Behind a quadcopter's battery, a single part carries the power plug, a satellite receiver and a radio aerial. From the floor under the aircraft's centre, y toward the tail, it is located by two 3.5 mm posts at (±18.5, 76.5) mm between frames at z 4.5 and 29.5. The upright XT60 plug, 15.6 x 8.1 mm with flange screws 21.5 mm apart, stands at y 84.3 and is pulled upward with 50 N. The satellite module is 18 mm square and 3.2 mm thick under its patch, which faces the sky at y 103.3. The aerial, with a hub 4 mm across, lies crosswise at y 105.5. Battery leads and satellite wires must keep clear of 45 mm radius propellers about (±61, 50). A deck plate ends at y 79.8, where the upper frames' gap is 34 mm, and the part may reach y 125. 400 a year.

The posts can hold the part without screws. Two 25 mm sleeves slide onto them and are trapped between the frames. The bores are drilled to 3.7 mm after printing, since a print alone is too rough for a sliding fit. At 6 mm outside diameter the sleeves clear the propellers by 2 mm.

A 5.5 mm bridge joins them. The plug's flange is screwed up under it, so a pull presses the flange against the bridge. As a beam over 37 mm it carries 50 × 37 / 4 = 462 N·mm on the 10 mm left beside the plug hole, or 9 MPa. PA12 bears about 42 MPa.

Fins and gussets, 2.4 mm thick, support the tray behind. It is hollow from below with 3 mm walls, to save weight. The satellite module drops into a recess, and the aerial lies in a round seat with a slit for its cable. Both seats are loose, so silicone holds the two in; it peels off for a repair. A tongue in front of the bridge takes a cable tie, which holds the leads near the centre line. Powder printing forms these undercuts without supports.

The model, in CadQuery:

```python
"""Tail mount."""

import math
import cadquery as cq

BELLY_T = 2
LOWER_T = 2.5
POST_L = 25
Z_LOWER = BELLY_T
Z_POST = Z_LOWER + LOWER_T
Z_UPPER = Z_POST + POST_L
TAIL_POST = (18.5, 76.5)
SPINE_REAR = 79.8
INSERT_D = 3
INSERT_HOLE = 5.5
POCKET_PLAY, LEAD_IN = 0.25, 0.4  # a side, round what lies in the tail
SLEEVE_D, SLEEVE_BORE, BRIDGE_T, TAIL_DECK = 6, 3.7, 5.5, 33
Z_BRIDGE = Z_UPPER - BRIDGE_T
FIN_ANGLE, FIN_T = 114, 2.4
GUSSET_L, GUSSET_H = 20.5, 11  # from the tail post's axis to the tray
XT60_W = 15.6
XT60_T = 8.1
XT60_H = 15.3
XT60_Y = 84.3
XT60_CUP = 4
FLANGE_T = 2
FLANGE_PITCH = 21.5
BATTERY_LEAD_D, HARNESS_Y, HARNESS_Z = 3.4, 73, Z_BRIDGE - FLANGE_T - XT60_CUP / 2  # the tail's leads are tied here, clear of the rotors
ANCHOR_W, ANCHOR_T, ANCHOR_LIP, ANCHOR_ENDS = 7, 2, 1, (70.5, 79)  # the tongue that they are tied to
TRAY_HALF, TRAY_FRONT, TRAY_REAR, TRAY_BOTTOM, TRAY_TOP = 11.4, 91.5, 114.5, 22, 34.5
TRAY_WALL, TRAY_FLOOR = 3, 3  # hollow from below
RECESS_Y, RECESS_L, RECESS_H, RECESS_DEEP = 104, 9, 6.5, 1.2  # in each side of the tray, round the dipole
GPS_Y = 103.3
GPS_W = 18
GPS_T = 1
GPS_SHIELD_T = 2.2
DIPOLE_Y = 105.5
DIPOLE_Z = 25.5
DIPOLE_SEAT_D, DIPOLE_SLIT = 4.3, 2  # the dipole's cable slides in along the slit
TAIL_WIRE_Y, TAIL_WIRE_D = 98.2, 7  # passes a four-pin JST SH plug
TIE_W = 1.8
UP = (True, True, False)
SIDES = (1, -1)


def polar(radius, angle):
    return radius * math.cos(math.radians(angle)), radius * math.sin(math.radians(angle))


def pair(point):
    """A place and its mirror image across the middle of the aircraft."""
    return [(side * point[0], point[1]) for side in SIDES]


FLANGE_HOLES = pair((FLANGE_PITCH / 2, XT60_Y))


def xt60_sketch(grow=0.0):
    """The plug's face: square at the plus end, bevelled at the minus end."""
    return (
        cq.Sketch()
        .rect(XT60_W + 2 * grow, XT60_T + 2 * grow)
        .vertices(">X")
        .chamfer(2.4 + 0.6 * grow)
        .reset()
    )


x, y = TAIL_POST

# a sleeve with a stiffening fin, which a gusset blends into the bridge
sleeve = cq.Workplane("XY", origin=(x, y, Z_POST)).circle(SLEEVE_D / 2).extrude(POST_L)
fin = (
    cq.Workplane("XY", origin=(x, y, Z_POST))
    .center(*polar(SLEEVE_D / 2, FIN_ANGLE))
    .slot2D(SLEEVE_D, FIN_T, FIN_ANGLE)
    .extrude(POST_L)
)
gusset_plane = cq.Plane(
    origin=(x, y, Z_BRIDGE),
    xDir=(*polar(1, FIN_ANGLE), 0),
    normal=(*polar(1, FIN_ANGLE - 90), 0),
)
gusset = (
    cq.Workplane(gusset_plane)
    .polyline([
        (SLEEVE_D / 2, -GUSSET_H),
        (GUSSET_L, TRAY_BOTTOM - Z_BRIDGE),
        (GUSSET_L, BRIDGE_T),
        (SLEEVE_D / 2, BRIDGE_T),
    ])
    .close()
    .extrude(FIN_T / 2, both=True)
)
leg = sleeve.union(fin).union(gusset)

dx, dy = polar(GUSSET_L, FIN_ANGLE)
bridge = (
    cq.Workplane("XY", origin=(0, 0, Z_BRIDGE))
    .polyline([(x, y), *pair((x + dx, y + dy)), (-x, y)])
    .close()
    .extrude(BRIDGE_T)
)

# between the upper frames, behind the deck plate
deck = (
    cq.Workplane("XY", origin=(0, 0, Z_UPPER))
    .polyline([
        (x - 1.6, SPINE_REAR + 0.5),
        (TRAY_HALF - 1, TRAY_FRONT + 3),
        (1 - TRAY_HALF, TRAY_FRONT + 3),
        (1.6 - x, SPINE_REAR + 0.5),
    ])
    .close()
    .extrude(TAIL_DECK - Z_UPPER)
)

tray_origin = (0, (TRAY_FRONT + TRAY_REAR) / 2, TRAY_BOTTOM)
tray = (
    cq.Workplane("XY", origin=tray_origin)
    .box(2 * TRAY_HALF, TRAY_REAR - TRAY_FRONT, TRAY_TOP - TRAY_BOTTOM, centered=UP)
    .edges("|Z")
    .fillet(2.5)
    .faces(">Z")
    .edges()
    .fillet(0.8)
)

tail = bridge.union(leg).union(leg.mirror("YZ")).union(deck).union(tray)

gps_pocket = cq.Workplane("XY", origin=(0, GPS_Y, TRAY_TOP - GPS_T - GPS_SHIELD_T)).box(
    GPS_W + 2 * POCKET_PLAY, GPS_W + 2 * POCKET_PLAY, GPS_T + GPS_SHIELD_T, centered=UP
)
hollow = (
    cq.Workplane("XY", origin=tray_origin)
    .box(
        2 * (TRAY_HALF - TRAY_WALL),
        TRAY_REAR - TRAY_FRONT - 2 * TRAY_WALL,
        TRAY_TOP - GPS_T - GPS_SHIELD_T - TRAY_FLOOR - TRAY_BOTTOM,
        centered=UP,
    )
    .edges("|Z")
    .fillet(2)
)
recesses = (
    cq.Workplane("XY", origin=(0, 0, TRAY_BOTTOM))
    .pushPoints(pair((TRAY_HALF, RECESS_Y)))
    .box(2 * RECESS_DEEP, RECESS_L, RECESS_H, centered=UP)
)
tail_wire = (
    cq.Workplane("XY", origin=(0, TAIL_WIRE_Y, TRAY_BOTTOM))
    .circle(TAIL_WIRE_D / 2)
    .extrude(TRAY_TOP - TRAY_BOTTOM)
)
dipole_seat = (
    cq.Workplane("YZ", origin=(0, DIPOLE_Y, DIPOLE_Z))
    .circle(DIPOLE_SEAT_D / 2)
    .extrude(TRAY_HALF, both=True)
)
dipole_slit = cq.Workplane("XY", origin=(0, DIPOLE_Y, 0)).box(
    TRAY_HALF, DIPOLE_SLIT, DIPOLE_Z, centered=(False, True, False)
)
tail = (
    tail.cut(gps_pocket)
    .cut(hollow)
    .cut(recesses)
    .cut(tail_wire)
    .cut(dipole_seat)
    .cut(dipole_slit)
)

xt60_pocket = (
    cq.Workplane("XY", origin=(0, XT60_Y, Z_BRIDGE))
    .placeSketch(xt60_sketch(POCKET_PLAY))
    .extrude(XT60_H)
)
pocket_x, pocket_y = XT60_W / 2 + 2 * POCKET_PLAY, XT60_T / 2 + 2 * POCKET_PLAY
tail = (
    tail.cut(xt60_pocket)
    .edges(
        cq.selectors.BoxSelector(
            (-pocket_x, XT60_Y - pocket_y, Z_BRIDGE - 0.1),
            (pocket_x, XT60_Y + pocket_y, Z_BRIDGE + 0.1),
            boundingbox=True,
        )
    )
    .chamfer(LEAD_IN)
)

anchor_z = HARNESS_Z + BATTERY_LEAD_D / 2
anchor = cq.Workplane("XY", origin=(0, sum(ANCHOR_ENDS) / 2, anchor_z)).box(
    ANCHOR_W, ANCHOR_ENDS[1] - ANCHOR_ENDS[0], ANCHOR_T + ANCHOR_LIP, centered=UP
)
tie_groove = cq.Workplane("XY", origin=(0, HARNESS_Y, anchor_z + ANCHOR_T)).box(
    ANCHOR_W, TIE_W + 2 * POCKET_PLAY, ANCHOR_LIP, centered=UP
)
insert_holes = (
    cq.Workplane("XY", origin=(0, 0, Z_BRIDGE))
    .pushPoints(FLANGE_HOLES)
    .circle(INSERT_D / 2)
    .extrude(INSERT_HOLE)
)
tail = tail.union(anchor).cut(tie_groove).cut(insert_holes)

result = (
    tail.copyWorkplane(cq.Workplane("XY", origin=(0, 0, Z_UPPER)))
    .pushPoints(pair(TAIL_POST))
    .cskHole(SLEEVE_BORE, SLEEVE_BORE + 2 * LEAD_IN, 90, depth=POST_L)
)
```
